- Parts the suction room from the filter space above it, in the side cabinet of an air shower. Up to 800 Pa acts across it.
- Datum: its top face, the chamber wall's face, the cabinet's middle.
- The cabinet is 300 x 1000 mm outside, in 1.2 mm sheet. Toward the chamber, column lips end at ±350 mm, 16 mm in. Outer wall seams with 20 mm flanges lie at ±460.
- Silicone sealant, in a bead 6 mm wide, is laid on the top face along the columns and round the wall's seams.
- Two wall panels meet 30 mm below the datum and seal against a face 16 mm in. The upper one has an M5 spacer on the middle, 12 mm down. The lower one, 5 kg, hangs on 6 mm pins at ±325, 49 mm down.
- Air duct: 74 x 90 mm, centred 248 mm in, with four M5 screws at 60 x 118.
- Two M16 cable glands, 110 mm in, at ±410.
- An M18 light sensor on the middle, 123 mm down, 16 mm in.
- 600 a year.

I make the shelf and the panels' sealing face one piece, so that no joint lies between them to leak. It is 1.2 mm stainless 304, laser-cut and folded.

Three edges turn down as 20 mm flanges for welding to columns and outer wall, with notches where the wall's seams pass. Beside the apron the web ends 2.4 mm short of the columns' lips and front walls, and beyond the notches it ends as far short of the columns' backs. The sealant must close these gaps and the notches, or air leaks back into the suction room. The fourth turns down 60 mm as an apron, level with the column lips. The panels' joint falls on its middle, so each panel has 30 mm to seal on. The apron is 699.6 long and just enters between the lips.

The apron also does the small jobs. It has 6.5 mm holes for the hanging pins, a 7.1 mm hole for the pressed-in spacer, and a 40 mm wide tab that reaches down to the light sensor, which saves a bracket. The web has the 74 x 90 air opening with four clinch-nut holes, and two 16.2 mm gland holes.

The model, in CadQuery:

```python
"""Fan shelf, drawn upside down: z runs down from its top face, x from the chamber wall's face into the cabinet."""

import cadquery as cq

DEPTH = 1000
HEIGHT = 2100
SHEET = 1.2
BEND = 2 * SHEET  # what a square bend takes of each leg
FLANGE = 20
CORNER_GAP = 0.2  # between each end of the apron and the column's lip
ROOF_H = 115
CABINET_W = 300
FLOOR_Z = 47
ROOF_Z = HEIGHT - ROOF_H
CLINCH_HOLE = {4: 5.4, 5: 6.4, 6: 8.7}
STANDOFF_D = {3: 4.2, 5: 7.1}
OPENING_Y, LIP_Y, REBATE = 380, 350, 16  # the rebate in which the panels lie
OUTER_SEAM_Y = 460
SEAMS = (FLOOR_Z + 1, 590, 1626, ROOF_Z - 1)
APRON = 60
FAN_SHELF_Z = SEAMS[1] + APRON / 2
GLAND_X = 110
GLAND_Y = 410
GLAND_D = 16
SEAM_SCREW_INSET = 18
PILOT_Y = 325
PILOT_Z = 571
PILOT_HOLE = 6.5
BEAM_Z = FLOOR_Z + 450
SENSOR_D = 18
SENSOR_TAB_W = 40
BLOWER_X = 148
SCROLL_B = 90
CONNECTOR_SCREWS = (60, 118)
OUTLET_X, OUTLET_W = 100, 74


def block(xs, ys, zs):
    return cq.Workplane("XY").box(
        xs[1] - xs[0], ys[1] - ys[0], zs[1] - zs[0], centered=False
    ).translate((xs[0], ys[0], zs[0]))


def channel(width, depth):
    """Section of a folded channel, open upwards, on the YZ plane."""
    w = width / 2
    return (
        cq.Workplane("YZ")
        .moveTo(-w, depth)
        .lineTo(-w, BEND)
        .tangentArcPoint((BEND - w, 0), relative=False)
        .lineTo(w - BEND, 0)
        .tangentArcPoint((w, BEND), relative=False)
        .lineTo(w, depth)
        .lineTo(w - SHEET, depth)
        .lineTo(w - SHEET, BEND)
        .tangentArcPoint((w - BEND, SHEET), relative=False)
        .lineTo(BEND - w, SHEET)
        .tangentArcPoint((SHEET - w, BEND), relative=False)
        .lineTo(SHEET - w, depth)
        .close()
    )


def shelf(apron):
    """A shelf that fills the cabinet; its apron lies level with the columns' lips and seats the panels."""
    near, far = SHEET + BEND, CABINET_W - SHEET - BEND
    back = CABINET_W - SHEET
    body = channel(DEPTH - 2 * SHEET, FLANGE).extrude(far - near).translate((near, 0, 0))
    body = body.cut(block((0, REBATE + near), (-OPENING_Y - near, OPENING_Y + near), (0, SHEET)))
    for y in (-OUTER_SEAM_Y, OUTER_SEAM_Y):  # notches for the outer wall's seams
        body = body.cut(block((CABINET_W - FLANGE - 2, far), (y - near, y + near), (0, SHEET)))
    front_apron = (
        cq.Workplane("XZ")
        .moveTo(REBATE, apron)
        .lineTo(REBATE, BEND)
        .tangentArcPoint((REBATE + BEND, 0), relative=False)
        .lineTo(REBATE + FLANGE, 0)
        .lineTo(REBATE + FLANGE, SHEET)
        .lineTo(REBATE + BEND, SHEET)
        .tangentArcPoint((REBATE + SHEET, BEND), relative=False)
        .lineTo(REBATE + SHEET, apron)
        .close()
        .extrude(LIP_Y - CORNER_GAP, both=True)
    )
    back_flange = (
        cq.Workplane("XZ")
        .moveTo(far - 1, 0)
        .lineTo(far, 0)
        .tangentArcPoint((back, BEND), relative=False)
        .lineTo(back, FLANGE)
        .lineTo(back - SHEET, FLANGE)
        .lineTo(back - SHEET, BEND)
        .tangentArcPoint((far, SHEET), relative=False)
        .lineTo(far - 1, SHEET)
        .close()
        .extrude(OUTER_SEAM_Y - near, both=True)
    )
    return body.union(front_apron).union(back_flange)


drop = FAN_SHELF_Z - BEAM_Z

# tab for the light beam's sensor
tab = (
    cq.Workplane("YZ", origin=(REBATE, 0, 0))
    .moveTo(-SENSOR_TAB_W / 2, APRON)
    .lineTo(-SENSOR_TAB_W / 2, drop)
    .threePointArc((0, drop + SENSOR_TAB_W / 2), (SENSOR_TAB_W / 2, drop))
    .lineTo(SENSOR_TAB_W / 2, APRON)
    .close()
    .moveTo(0, drop)
    .circle(SENSOR_D / 2 + 0.25)
    .extrude(SHEET)
)

outlet = cq.Workplane("XY", origin=(BLOWER_X + OUTLET_X, 0, 0))
opening = outlet.rect(OUTLET_W, SCROLL_B).extrude(SHEET)
connector_holes = outlet.rarray(*CONNECTOR_SCREWS, 2, 2).circle(CLINCH_HOLE[5] / 2).extrude(SHEET)
glands = (
    cq.Workplane("XY")
    .pushPoints([(GLAND_X, -GLAND_Y), (GLAND_X, GLAND_Y)])
    .circle((GLAND_D + 0.2) / 2)
    .extrude(SHEET)
)

apron_face = cq.Workplane("YZ", origin=(REBATE, 0, 0))
spacer_hole = (
    apron_face.center(0, APRON / 2 - SEAM_SCREW_INSET)
    .circle(STANDOFF_D[5] / 2)
    .extrude(SHEET)
)
pilot_holes = (
    cq.Workplane("YZ", origin=(REBATE, 0, 0))
    .pushPoints([(y, FAN_SHELF_Z - PILOT_Z) for y in (-PILOT_Y, PILOT_Y)])
    .circle(PILOT_HOLE / 2)
    .extrude(SHEET)
)

result = (
    shelf(APRON)
    .union(tab)
    .cut(opening)
    .cut(connector_holes)
    .cut(glands)
    .cut(spacer_hole)
    .cut(pilot_holes)
)
```
